The control box, about 15 kg, needs a platform over the hydraulic pump. One per robot, 40 a year.

Datum: forward from the inner face of the hull's rear wall, sideways from the centre line with plus to the robot's right, heights from the ground.
- Box floor at 850. It has M6 screws at 63.7 and 273.7 forward, ±230 sideways; a drain at 273.7 on the centre line; and eight M4 nuts under its floor at 60.7 and 144.7 forward, -160, -50, 55 and 160 sideways.
- The rear wall takes four M8 screws from behind, at height 545, ±80 and ±240 sideways.
- Two legs, 110 wide, are welded on at 238.7 forward, their backs 275.2 from the centre line. Their foot screws, at 210.7 and 266.7 forward, ±250 sideways, are tightened from above.
- The pump's end, 120 across at height 680, stops 16.7 short of the wall's plane and moves by 7 any way.

The tracks shake everything at up to 38 Hz.

Stiffness decides this one, since 15 kg must not resonate at 38 Hz. I fold one sheet of 4.76 mm S235: a top of 298.7 × 560 mm, a back that drops 330 mm to the wall's screws, and a rib down each side. The ribs deepen from 36 mm at the front to 60 mm at the back, where they are welded to it. The legs weld inside the ribs. I estimate about 50 Hz for the first mode, still to be tested.

The pump would come within 5 mm of a closed back, so a window of 180 mm square, with 40 mm corner radii, lets its end move freely.

Screws at wall and box get weld nuts, in holes of 10.5 and 8 mm. The top also has 13.5 mm holes over the box's M4 nuts, 18 mm holes that pass a key to the foot screws, and 24 mm for the drain. All are laser cut before bending.

The model, in OpenSCAD:

```openscad
// Control rack. x runs aft, and the rear wall's inner face lies at x = 753.65; y runs to the right from the centre line, z up from the ground.

$fn = 96;

BRACKET = 4.76;
PLATE = 6.35;
BEND_RADIUS = 6;
SEAM = 0.2;
CLEAR_12 = 13.5;
NUT_HOLE_6 = 8;  // DIN 929: hole in the sheet
NUT_HOLE_8 = 10.5;
SIDES = [-1, 1];  // left, right
BODY_REAR = 760;
HULL_REAR = BODY_REAR - PLATE;
BEARER_Y = 250;
CRANK_Z = 680;
RACK_X = 455;
RACK_Y = 280;
RACK_Z = 850;
RACK_FOOT_Z = 520;
RACK_SCREWS = [-240, -80, 80, 240];
RACK_LEG_X = 515;
RACK_LEG_SCREWS = 56;
RACK_WINDOW = 180;
WINDOW_RADIUS = 40;
BOX_X = 585;
BOX_SCREWS = [210, 460];
BOX_DRAIN = [-105, 0];
UNITS_X = 66;
UNITS_Y = [-160, -50, 55, 160];  // radio, converter, contactor, fuses
UNIT_SCREWS = 84;
RIB_FRONT = 36;
RIB_REAR = 60;

BEND = BEND_RADIUS + BRACKET;  // outer radius of a bend
CORNER = BRACKET + SEAM / 2;  // from an outer face to the edge at a corner seam
eps = 0.01;

// A rectangle below and left of the origin, with its upper right corner rounded.
module rounded_corner(x, y, r) {
    polygon([
        [-x, -y],
        [0, -y],
        for (a = [0 : 3.75 : 90]) [r * (cos(a) - 1), r * (sin(a) - 1)],
        [-x, 0]
    ]);
}

// Section of a bent sheet; its outer faces meet at the origin.
module fold(across, down) {
    difference() {
        rounded_corner(across, down, BEND);
        translate([-BRACKET, -BRACKET]) rounded_corner(across, down, BEND_RADIUS);
    }
}

module top_and_back() {
    translate([HULL_REAR, 0, RACK_Z])
        rotate([90, 0, 0])
            linear_extrude(2 * (RACK_Y - BEND), center = true)
                fold(HULL_REAR - RACK_X, RACK_Z - RACK_FOOT_Z);

    // the back reaches out to the corner seams
    translate([HULL_REAR - BRACKET, -(RACK_Y - CORNER), RACK_FOOT_Z])
        cube([BRACKET, 2 * (RACK_Y - CORNER), RACK_Z - BEND - RACK_FOOT_Z]);
}

module rib() {
    rear = HULL_REAR - CORNER;
    slope = (RIB_REAR - RIB_FRONT) / (HULL_REAR - RACK_X);

    translate([RACK_X, RACK_Y, RACK_Z])
        rotate([90, 0, 90])
            linear_extrude(HULL_REAR - BEND - RACK_X)
                fold(2 * BEND, 2 * BEND);

    translate([0, RACK_Y, 0])
        rotate([90, 0, 0])
            linear_extrude(BRACKET)
                polygon([
                    [RACK_X, RACK_Z - BEND],
                    [RACK_X, RACK_Z - RIB_FRONT],
                    [rear, RACK_Z - RIB_FRONT - slope * (rear - RACK_X)],
                    [rear, RACK_Z - BEND]
                ]);
}

// Round holes [x, y, diameter] through a sheet that lies under the xy plane.
module pierce(holes) {
    for (hole = holes)
        translate([hole[0], hole[1], -BRACKET - eps])
            cylinder(d = hole[2], h = BRACKET + 2 * eps);
}

difference() {
    union() {
        top_and_back();
        rib();
        mirror([0, 1, 0]) rib();
    }

    translate([0, 0, RACK_Z]) {
        pierce([for (a = SIDES, b = SIDES)
            [BOX_X + a * BOX_SCREWS[0] / 2, b * BOX_SCREWS[1] / 2, NUT_HOLE_6]]);
        pierce([for (y = UNITS_Y, end = SIDES)
            [BOX_X + UNITS_X + end * UNIT_SCREWS / 2, y, CLEAR_12]]);
    }

    translate([HULL_REAR, 0, 0])
        rotate([90, 0, 90])
            pierce([for (y = RACK_SCREWS) [y, RACK_FOOT_Z + 25, NUT_HOLE_8]]);

    // for the legs' screws and the box's drain
    translate([0, 0, RACK_Z]) {
        pierce([for (end = SIDES, side = SIDES)
            [RACK_LEG_X + end * RACK_LEG_SCREWS / 2, side * BEARER_Y, 18]]);
        pierce([[BOX_X + BOX_DRAIN[0], BOX_DRAIN[1], 24]]);
    }

    translate([HULL_REAR - BRACKET - eps, 0, CRANK_Z])
        rotate([90, 0, 90])
            linear_extrude(BRACKET + 2 * eps)
                offset(r = WINDOW_RADIUS)
                    square(RACK_WINDOW - 2 * WINDOW_RADIUS, center = true);
}
```
